- Seals the service opening in the underside of a robot's base against dust and hosed water with cleaner, IP65.
- The opening is Ø144. Round it runs a rebate of Ø154, 2 mm deep, measured from the ledge that the closing plate rests on.
- The closing plate is 1.5 mm steel sheet. Six M3 screws on Ø160 pull it down until it touches the ledge.
- The plate must stay flat between screws and is taken off now and then for service.
- Static joint, no pressure inside.
- 500 a year.

The screws stand 80 mm apart and the plate is only 1.5 mm thick, so a hard rubber ring would bow it between them and leak there. I use soft closed-cell EPDM foam, which also stands water and cleaner.

The ring fills the rebate: Ø154 outside, Ø144 inside, so 5 mm wide. It is 3 mm thick, and the plate squeezes it to the rebate's 2 mm, a third of its height. As the plate stops on metal, this squeeze doesn't depend on how hard the screws are tightened.

Taking 0.05 MPa for foam squeezed this far, its 2340 mm² push back with about 120 N, or 20 N a screw. A plain flat ring can be die cut from sheet in one stroke.

CAD program (CadQuery, mm):

```python
"""Bottom gasket."""

import cadquery as cq

HATCH_D = 144
HATCH_REBATE = 154
HATCH_FOAM = 3

outside = HATCH_REBATE
bore = HATCH_D
length = HATCH_FOAM

result = cq.Workplane("XY").circle(outside / 2).circle(bore / 2).extrude(length)
```
